- Closes the motor housing at the uphill end of a panel-cleaning robot. For service it must come off with the deck left in place.
- Datum: the upper end plate's inner face, lengths uphill; heights down from the deck's top surface.
- Deck: 400 mm wide, ends at 78 mm. Its side skirts are 56 mm deep there. Rain runs downhill, from this part onto the deck. A solar panel on the deck, 350 mm wide, ends at 61 mm.
- Frame rails: outer faces 396.4 mm apart. Handle screws, M6, at 163 and 283 mm, 16.5 mm down.
- A floor tray inside, same width, ends at 311.5 mm, with M5 nuts 120 mm each side of the centreline, 122 mm down.
- A brake knob, 14 mm across, projects uphill to 330 mm; it sits 135 mm right of centre, 95 mm down.
- Belt and brush bearing just outside the end plate need access.
- Suction about 240 N. 300 a year.

The cover slides off uphill, so nothing on it may hook behind the deck. It is a folded channel of 1.5 mm 5052, 140 mm deep, with an end wall at 313 mm and white powder.

Rain decides the joint. A butt seam would leak onto the belt drive, so the roof's front edge is joggled up 2 mm and laps 14 mm over the deck like a roof tile, with 0.5 mm under it. The tongue is 380 mm wide; reliefs at its corners lie over the rails, where a drip does no harm.

The sides reach forward below the deck's skirts, right to the end plate. Once the cover is off, belt and bearing lie open from the side.

It is held by the four handle screws and two M5 in the end wall, so removing it takes six screws. A 17 mm hole passes the brake knob with 1.5 mm all round. The inside has 0.3 mm of play on each side of rails and tray.

The model, in FreeCAD:

```python
"""Upper cover. Slides off uphill; its sides reach forward to the end plate, so that belt, idler and brush bearing then lie open. Its joggled tongue sheds the rain onto the deck.
x runs to the right from the centreline, y uphill from the robot's lower end, z up from the deck's top surface. The brief's datum, the end plate's inner face, is at y = UPPER_Y = 1087."""

import FreeCAD as App
import Part
from FreeCAD import Vector
from math import radians, sin, tan

WIDTH, LENGTH, DEPTH = 400, 1400, 140
SHEET = 1.5
SEAM, CORNER_GAP = 0.4, 0.3
ARCH_DEPTH = 56
COVER_JOINT, LAP, LAP_HALF, LAP_RISE, LAP_ANGLE, LAP_ROOT = 1165, 14, 190, 2, 15, 10  # the upper cover laps over the deck like a roof tile
HANDLE_Y = (98, 1310)
HANDLE_PITCH = 120
CLEAR = {3: 3.4, 4: 4.5, 5: 5.5, 6: 6.6, 8: 8.5}
MODULE_W = 992
MODULE_Y = 86
MODULE_Z = -155
RAIL_W = 30
RAIL_H = 60
RAIL_Z = -SHEET - RAIL_H / 2
SLOT_Z = (RAIL_Z + RAIL_W / 2, RAIL_Z - RAIL_W / 2)
EDGE_ROOM = 9  # module frame to end plate
UPPER_Y = MODULE_Y + MODULE_W + EDGE_ROOM
END_SCREW_X = 120
END_SCREW_Z = -122
AXLE_X = 135
WHEEL_D = 100
AXLE_Z = MODULE_Z + WHEEL_D / 2
RELEASE_RISE = 10
RELEASE_HOLE = 17


def outline(points):
    """A flat face through corners (x, y, radius)."""
    corners, edges = [], []
    for before, here, after in zip(points[-1:] + points[:-1], points, points[1:] + points[:1]):
        p, r = Vector(here[0], here[1], 0), here[2]
        a, b = [(Vector(q[0], q[1], 0) - p).normalize() for q in (before, after)]
        half = a.getAngle(b) / 2
        corners.append((p + a * (r / tan(half)), p + (a + b).normalize() * (r / sin(half) - r), p + b * (r / tan(half))) if r else (p,))
    for here, after in zip(corners, corners[1:] + corners[:1]):
        if len(here) > 1:
            edges.append(Part.Arc(*here).toShape())
        edges.append(Part.LineSegment(here[-1], after[0]).toShape())
    return Part.Face(Part.Wire(edges))


def folded(line, t):
    """Section of a bent sheet that lies to the left of the line; every inside radius is t."""
    points = [Vector(x, y, 0) for x, y in line]
    ways = [(b - a).normalize() for a, b in zip(points, points[1:])]
    near, far = [], []
    for p, a, b in zip(points, ways[:1] + ways, ways + ways[-1:]):
        q = p + Vector(-a.y - b.y, a.x + b.x, 0) * (t / (1 + a.dot(b)))
        turn = a.cross(b).z
        radii = (0, 0) if abs(turn) < 1e-9 else (2 * t, t) if turn > 0 else (t, 2 * t)
        near.append((p.x, p.y, radii[0]))
        far.append((q.x, q.y, radii[1]))
    return outline(near + far[::-1])


def across(face, x0, x1):
    """Extrudes a section drawn in (y, z) from x0 to x1."""
    face.Placement = App.Placement(Vector(x0, 0, 0), App.Rotation(Vector(1, 1, 1), 120))
    return face.extrude(Vector(x1 - x0, 0, 0))


def along(face, y0, y1):
    """Extrudes a section drawn in (x, z) from y0 to y1."""
    face.Placement = App.Placement(Vector(0, y0, 0), App.Rotation(Vector(1, 0, 0), 90))
    return face.extrude(Vector(0, y1 - y0, 0))


def box(x0, x1, y0, y1, z0, z1):
    return Part.makeBox(x1 - x0, y1 - y0, z1 - z0, Vector(x0, y0, z0))


HANDLE_FEET = [y + dy for y in HANDLE_Y for dy in (-HANDLE_PITCH / 2, HANDLE_PITCH / 2)]

half, zone, root = WIDTH / 2, 2 * SHEET, COVER_JOINT + LAP_ROOT
cover = along(folded([(half, -DEPTH), (half, 0), (-half, 0), (-half, -DEPTH)], SHEET), UPPER_Y, LENGTH)
cover = cover.cut(box(-half, half, UPPER_Y, COVER_JOINT + SEAM, -ARCH_DEPTH - SEAM, 0))
cover = cover.cut(box(-LAP_HALF - SHEET, LAP_HALF + SHEET, COVER_JOINT, root + zone, -zone, 0))  # bend reliefs, over the rails
tongue = across(folded([(root + 2 * zone, 0), (root, 0), (root - LAP_RISE / tan(radians(LAP_ANGLE)), LAP_RISE), (COVER_JOINT - LAP, LAP_RISE)], SHEET), -LAP_HALF, LAP_HALF)
cover = cover.fuse(tongue).removeSplitter()

cover = cover.cut(box(-half, half, LENGTH - zone, LENGTH, -zone, 0))
end_bend = across(folded([(LENGTH, -2 * zone), (LENGTH, 0), (LENGTH - 2 * zone, 0)], SHEET), zone - half, half - zone)
cover = cover.fuse(end_bend).removeSplitter()
end_half = half - SHEET - CORNER_GAP
cover = cover.fuse(box(-end_half, end_half, LENGTH - SHEET, LENGTH, -DEPTH, -zone)).removeSplitter()

for y in HANDLE_FEET[2:]:
    cover = cover.cut(Part.makeCylinder(CLEAR[6] / 2, WIDTH, Vector(-half, y, SLOT_Z[0]), Vector(1, 0, 0)))
for x in (END_SCREW_X, -END_SCREW_X):
    cover = cover.cut(Part.makeCylinder(CLEAR[5] / 2, SHEET, Vector(x, LENGTH - SHEET, END_SCREW_Z), Vector(0, 1, 0)))
cover = cover.cut(Part.makeCylinder(RELEASE_HOLE / 2, SHEET, Vector(AXLE_X, LENGTH - SHEET, AXLE_Z + RELEASE_RISE), Vector(0, 1, 0)))

result = cover.removeSplitter()
Part.show(result)
```
